Four of these hang a spray tank on the drone's legs, so the year's need is 20,000. The leg is a 20 mm aluminium tube that leans 16° from upright, its top toward the tank. Take as datum the point where the leg's axis crosses the level top face of the tank's brass insert. The insert has an M5 thread, 44 mm from the datum on the tank's side, and is screwed from above; it stands on a ledge about 30 mm wide. The leg has a 3.2 mm cross hole, 4.4 mm up its axis from the datum, running level and square to the direction of the tank. At full thrust the worst clamp carries 150 N downward at the insert. The leg is pushed through from below once the clamp is on the tank. Fertiliser and water run over it.

The insert sits 44 mm from the leg, so the load bends whatever bridges that gap. At the collar the lever is about 31 mm: 150 x 31 = 4,650 N mm. A plain tab 21 mm wide and 4.5 mm thick would see 4,650 / 71 = 65 MPa, too much for wet nylon over years. A rib above and one below, each about 2.8 mm thick at the tab and 2.3 mm at its far edge, run from the collar out along the tab and take most of it.

The collar is 34 mm long with a 20.2 mm bore, so the leg slides through. A 1.6 mm slit and two ears on the side away from the tank let an M3 screw pinch it tight. A second M3 bolt passes through collar and leg, and sets height and angle without relying on friction.

The part is moulded in PA6-GF30. The mould opens across the leg, and a slide from each end forms the bore. The level tab's M5 hole lies 16° off those slides, so it is drilled afterwards.

The part in CadQuery (millimetres):

```python
"""Tank clamp. z runs up the leg's axis from the collar's lower end, 12.6 mm below the brief's datum, and the tank lies toward -y."""

import cadquery as cq

DRAFT = 1
M3_CLEAR = 3.4
M5_CLEAR = 5.5
GEAR_D = 20
SKID_Y = 235
SKID_Z = 13
LEG_X = 65
SPLAY = 16
GEAR_SEAT = GEAR_D + 0.2
FITTING_D = 26
CLAMP_AT, CLAMP_LONG, TAB_T, TAB_END, TAB_FILLET, CLAMP_EAR, EAR_HALF, SLIT = 234, 34, 4.5, 9, 2, 17.5, 5, 1.6
CLAMP_BOLT, CLAMP_BOLT_HOLE = CLAMP_LONG / 2, 3.2  # a bolt through the leg sets the clamp's height and angle
LEDGE_Y = 123
LEDGE_Z = 248
NUT_FLANGE = 2

LEG = cq.Location((LEG_X, SKID_Y, SKID_Z), (1, 0, 0), SPLAY)


def at(place, x=0, y=0, z=0):
    return tuple(round(v, 3) for v in (place * cq.Location((x, y, z))).toTuple()[0])


LEDGE_NUT = cq.Location((LEG_X, LEDGE_Y, LEDGE_Z))
SCREW_PAD = FITTING_D / 2 + 0.5


def upright(d, z0, z1):
    """A cylinder on the leg's axis, with its seam turned clear of the bolts and the slit."""
    return (
        cq.Workplane("XY", origin=(0, 0, z0))
        .circle(d / 2)
        .extrude(z1 - z0)
        .rotate((0, 0, 0), (0, 0, 1), 25)
    )


TAB = (LEG * cq.Location((0, 0, CLAMP_AT))).inverse * LEDGE_NUT * cq.Location((0, 0, NUT_FLANGE))  # in the clamp's frame: level, on the tank's insert
TAB_TIP = at(TAB, 0, -TAB_END, TAB_T / 2)[1]


def tab_rib(root, tip):
    """A rib from the collar at that height, which runs out on the tab at tip."""
    _, y, z = at(TAB, *tip)
    middle = at(TAB, 0, 30, TAB_T / 2)[2]
    way = 1 if root > middle else -1
    start = middle - 10 * way
    web = (
        cq.Workplane(cq.Plane((0, (y - 11) / 2, start), (1, 0, 0), (0, 0, way)))
        .rect(3.2, -11 - y)
        .extrude(abs(root - start), taper=DRAFT)
    )
    profile = (
        cq.Workplane("YZ", origin=(-2, 0, 0))
        .polyline([(-11, root), (y, z), at(TAB, 0, tip[1], TAB_T / 2)[1:], (-11, middle)])
        .close()
        .extrude(4)
    )
    return web.intersect(profile)


# A slit collar on the leg from z = 0, with ears on its outer side
collar = upright(FITTING_D - 1, 0, CLAMP_LONG)
ears = (
    cq.Workplane("YZ", origin=(0, (9 + CLAMP_EAR + 4.5) / 2, CLAMP_LONG / 2))
    .placeSketch(cq.Sketch().rect(CLAMP_EAR + 4.5 - 9, 12).vertices().fillet(3))
    .extrude(EAR_HALF, taper=2)
    .mirror("YZ", union=True)
)

# The tab, filleted into the collar and trimmed to its outline
plate = cq.Workplane(cq.Plane(TAB)).center(0, 25).rect(40, 90).extrude(TAB_T)
outline = (
    cq.Workplane("XY", origin=(0, 0, -1))
    .polyline([(-11, 4), (-9.5, TAB_TIP), (9.5, TAB_TIP), (11, 4)])
    .close()
    .extrude(2 * CLAMP_LONG + 1)
    .edges("|Z")
    .fillet(9)
)
tab = collar.union(plate).edges("%ELLIPSE").fillet(TAB_FILLET).intersect(outline)

screw_pads = (
    cq.Workplane("XY", origin=(0, 0, CLAMP_BOLT))
    .polyline([(-SCREW_PAD, 0), (-SCREW_PAD, 3.75), (0, 5), (SCREW_PAD, 3.75), (SCREW_PAD, 0)])
    .close()
    .revolve(360, (0, 0, 0), (1, 0, 0))
)

bore = upright(GEAR_SEAT, -1, CLAMP_LONG + 1)
slit = cq.Workplane("XY").box(SLIT, 30, CLAMP_LONG + 2, centered=(True, False, False)).translate((0, 0, -1))
ear_hole = cq.Workplane("YZ", origin=(-9, CLAMP_EAR, CLAMP_LONG / 2)).circle(M3_CLEAR / 2).extrude(18)
bolt_hole = cq.Workplane("YZ", origin=(-20, 0, CLAMP_BOLT)).circle(CLAMP_BOLT_HOLE / 2).extrude(40)
tab_hole = cq.Workplane(cq.Plane(TAB)).workplane(offset=-1).circle(M5_CLEAR / 2).extrude(TAB_T + 2)

result = (
    tab.union(collar)
    .union(ears)
    .union(tab_rib(CLAMP_LONG, (0, 6, TAB_T)))
    .union(tab_rib(2, (0, 16, 0)))
    .union(screw_pads)
    .cut(bore)
    .cut(slit)
    .cut(ear_hole)
    .cut(bolt_hole)
    .cut(tab_hole)
)
```
